Middle wheel of three that sit close together in a robot's wrist. It drives a hollow shaft with 43 N m, and 108 N m at starts, in both directions, in grease.

Positions run rearward from the back of a shim, against which the wheel must bear. The shaft is Ø70, with three keys, 4 wide and 10 long, standing 2 mm proud at 120°, and a groove for a Ø76 retaining ring that starts at 10.5. The pinion has 17 teeth, module 1.5, 63.75 mm off the axis, from 3 to 14. A turning gear in front has its rear face at 2 and a Ø85 bore round the shim. The next wheel behind begins at 18.5.

The wheel goes on only after the bevel gears have been tried, and must come off again if they need new shims. 300 a year.

The centre distance gives 68 teeth, Ø105 over the tips. The rim is 10 mm wide and starts at 3.5, which leaves 1.5 mm to the gear in front. The shim lies inside that gear's bore, so an Ø83 boss reaches 3.5 mm ahead of the rim to bear on it.

The hub ends at 10.5, at the groove. The rim runs on to 13.5, and a 3 mm recess in the rear face makes room for the retaining ring.

The wheel is turned from 16MnCr5, hobbed and broached, then case-hardened with its M4 threads masked, and its bore is ground to size. At 43 N m the teeth press on the pinion's with about 960 MPa, far more than this steel bears when soft. The bore is 0.04 mm smaller than the shaft. Heating by 100 K opens it by about 0.08 mm, so it slides on warm. At starts each key takes 108 / 0.035 / 3 = 1.03 kN on about 12 mm², or 86 MPa.

Three tapped M4 holes, between the keyways, take a puller to draw the wheel off again.

The model, in build123d:

```python
"""Bend wheel. The back of the shim lies at z = -97, and rearward is -z."""

import math
from functools import cache
from typing import NamedTuple
from build123d import *

LEAD = 0.5  # lead-in chamfers
TIGHT = 0.02  # on the radius of a pressed shaft
PITCH = {3: 0.5, 4: 0.7, 5: 0.8, 6: 1, 8: 1.25, 10: 1.5, 12: 1.75, 16: 2}
WRIST_MODULE = 1.5
WRIST_WHEEL = 68
WHEEL_TEETH = {"roll": (-99, -90), "bend": (-110.5, -100.5), "tool": (-126, -116)}
WHEEL_STEP, WHEEL_DISH = 0.5, {"bend": 3, "tool": 0}  # a hub stands ahead of its rim by both
PULLER_R = {"bend": 44, "tool": 38}  # three M4 draw each wheel off
BEVEL_MODULE = 2.5
BACKLASH = {2: 0.16, WRIST_MODULE: 0.12, BEVEL_MODULE: 0.12}
BEND_BALL = (70, 85, 7)
TOOL_BALL = {"front": (50, 65, 7), "rear": (50, 62, 6)}  # 6810, 6710
WHEEL_KEY, WHEEL_KEYS, KEY_DEEP = (4, 4, 10), 3, 2


def tan(angle):
    return math.tan(math.radians(angle))


def polar(r, angle):
    return r * math.cos(math.radians(angle)), r * math.sin(math.radians(angle))


def ring_of(r, count, start=0):
    return [polar(r, start + 360 * k / count) for k in range(count)]


def level(z, up=1):
    return Plane((0, 0, z), (1, 0, 0), (0, 0, up))


def outline(points, plane=Plane.XZ):
    return plane * Face(Wire.make_polygon([(*p, 0) for p in points]))


def broken(points):
    """The corners of a turned section; a third number chamfers that corner."""
    out = []
    for before, p, after in zip(points[-1:] + points, points, points[1:] + points[:1]):
        if len(p) == 2:
            out.append(p)
        else:
            out += [tuple(p[i] + (q[i] - p[i]) * p[2] / math.dist(p[:2], q[:2]) for i in (0, 1)) for q in (before, after)]
    return out


def turn(section, at=Plane.XY, mode=Mode.ADD):
    revolve(at * outline(section), Axis(at.origin, at.z_dir), mode=mode)


class Holes(NamedTuple):
    """Holes of one size. The plane is the face that they enter, and its z points out of the work."""
    plane: Plane
    points: list
    d: float
    deep: float
    through: bool = False
    thread: float = 0
    thread_deep: float = 0
    sink: tuple = ()
    ream: bool = False
    countersink: float = 0
    flat: bool = False

    def places(self, lift=0):
        return [self.plane.location * Pos(*p, lift - (self.sink[1] if self.sink else 0)) for p in self.points]


def tapped(plane, points, thread, deep, through=False, pitch=None):
    pitch = pitch or PITCH[thread]
    return Holes(plane, points, thread - pitch, deep if through else deep + 3 * pitch, through, thread, deep)


def drill(*sets):
    for h in sets:
        r, above = h.d / 2, 3
        wall = [(r, above), (r, -h.deep - 1.5 * h.through), (0, -h.deep - (1.5 if h.through else 0 if h.flat else r / tan(70)))]
        if h.thread:
            wall = [(h.thread / 2, above), *([(h.thread / 2, wall[1][1])] if h.through else [(h.thread / 2, -h.thread_deep), (r, -h.thread_deep), wall[1]]), wall[2]]
        if h.sink:
            wall = [(h.sink[0] / 2, above), (h.sink[0] / 2, -h.sink[1]), (wall[0][0], -h.sink[1]), *wall[1:]]
        if h.countersink:
            wall = [(h.countersink / 2 + above, above), (wall[0][0], wall[0][0] - h.countersink / 2), *wall[1:]]
        tool = Solid.revolve(outline([(0, above), *wall]), 360, Axis.Z)
        add([h.plane.location * Pos(*p) * tool for p in h.points], mode=Mode.SUBTRACT)


def flank(module, teeth, radius):
    """Half the angle that an involute tooth of 20 degrees covers at a radius."""
    base = module * teeth / 2 * math.cos(math.radians(20))
    roll = math.acos(min(base / radius, 1))
    return 90 / teeth - math.degrees(BACKLASH[module] / (2 * module * teeth) + math.tan(roll) - roll - tan(20)) - 20


def tooth_gaps(module, teeth):
    """The gaps of a spur gear that has a tooth on +x."""
    pitch, half = module * teeth / 2, 180 / teeth
    root = pitch - 1.25 * module
    side = [(r, half - flank(module, teeth, r)) for r in (pitch + k * module for k in (-0.85, -0.4, 0.4, 1.25))]
    side.insert(0, (root, max(side[0][1] - math.degrees(0.22 * module / root), half / 12)))
    left, right = ([Vector(*polar(r, half + way * a)) for r, a in side] for way in (1, -1))
    gap = Face(Wire([Edge.make_spline(left), Edge.make_line(left[-1], right[-1]), Edge.make_spline(right), Edge.make_line(right[0], left[0])]))
    return [Rot(0, 0, 2 * half * k) * gap for k in range(teeth)]


def hob(module, teeth, z0, z1):
    add([Solid.extrude(Pos(0, 0, z0 - 0.5) * gap, (0, 0, z1 - z0 + 1)) for gap in tooth_gaps(module, teeth)], mode=Mode.SUBTRACT)


def keyway(wide, to, z0, z1, count=1):
    with Locations((0, 0, z0)), PolarLocations(0, count):
        Box(to, wide, z1 - z0, align=(Align.MIN, Align.CENTER, Align.MIN), mode=Mode.SUBTRACT)


WHEEL_TIP_R = WRIST_MODULE * (WRIST_WHEEL + 2) / 2


def wheel_hub(axis):
    """Rear and front face of a wrist wheel's hub."""
    return WHEEL_TEETH[axis][0] + WHEEL_DISH[axis], WHEEL_TEETH[axis][1] + WHEEL_DISH[axis] + WHEEL_STEP


NEST = {"bend": BEND_BALL[0] / 2, "tool": TOOL_BALL["front"][0] / 2}  # journals of the two inner shafts


def wrist_wheel_section(axis):
    r, (z0, z1), (rear, front) = NEST[axis], WHEEL_TEETH[axis], wheel_hub(axis)
    recess = [(r + 5, rear), (r + 5, z0)] if WHEEL_DISH[axis] else []
    return broken([(r - TIGHT, rear, 0.3), *recess, (WHEEL_TIP_R, z0, LEAD), (WHEEL_TIP_R, z1, LEAD), (r + 6.5, z1), (r + 6.5, front), (r - TIGHT, front, 0.3)])


def wheel_keyway_r(axis):
    return NEST[axis] - KEY_DEEP + WHEEL_KEY[1] + 0.1


def puller_holes(axis):
    z0, z1 = WHEEL_TEETH[axis]
    return tapped(level(z0, -1), ring_of(PULLER_R[axis], WHEEL_KEYS, 180 / WHEEL_KEYS), 4, z1 - z0, through=True)


@cache
def make_wrist_wheel(axis):
    with BuildPart() as wheel:
        turn(wrist_wheel_section(axis))
        keyway(WHEEL_KEY[0], wheel_keyway_r(axis), *wheel_hub(axis), WHEEL_KEYS)
        drill(puller_holes(axis))
        hob(WRIST_MODULE, WRIST_WHEEL, *WHEEL_TEETH[axis])
    return wheel.part


result = make_wrist_wheel('bend')
```
